Two halves of a round gripper housing, both 81 mm in radius, meet at a hard stop that leaves a 1.5 mm gap round the rim, and this gap must be sealed against IP69K jets at 80 °C. Inside the gap stands a round deck of radius 78.25; the lower half offers a sealing land only 0.8 wide at the very edge, with a relief 0.8 deep behind it. Near the rim, only six M3 screws at radius 76 pull the halves together, and the plastic bows between them. One gasket goes on each of 150 housings a year.

Six small screws, 60° apart, can't press a hard gasket evenly, so I choose silicone of only 30 Shore A. It is cut from 2 mm sheet and closes to 1.5, a squeeze of a quarter at the screws. Less remains between them, where the halves bow; a hot jet test must show that it is enough.

The outer radius is 81.5 as cut. Stretched onto the deck, the ring grows by 0.3 on the radius, so its edge stands 0.8 proud of the housing even before it is squeezed, and no groove is left for residue. The inner radius is 77.95, 0.3 less than the deck's. The ring is stretched on, clings while the upper half is lowered, and has the deck behind it when a jet pushes inward. A flat ring is enough, since land and relief already concentrate the pressure.

The part in FreeCAD (millimetres):

```python
"""Rim gasket."""

import FreeCAD as App
import Part
from FreeCAD import Vector

RIM_SCREW_R = 76
HOUSING_R = 81
SLIP = 0.05  # from the hole of a screw's steel sleeve to the deck's edge
GASKET_T = 2
GASKET_PROUD = 0.5  # as cut, before the ring is stretched on
GASKET_STRETCH = 0.3  # on the radius: the rim gasket clings to the deck, which backs it against a jet
RIM_SLEEVE_SEAT = 4.4
DECK_R = RIM_SCREW_R + RIM_SLEEVE_SEAT / 2 + SLIP  # hard stop for the dome and pilot for the gasket

gasket = Part.makeCylinder(HOUSING_R + GASKET_PROUD, GASKET_T)
gasket = gasket.cut(Part.makeCylinder(DECK_R - GASKET_STRETCH, GASKET_T))

result = gasket
Part.show(result)
```
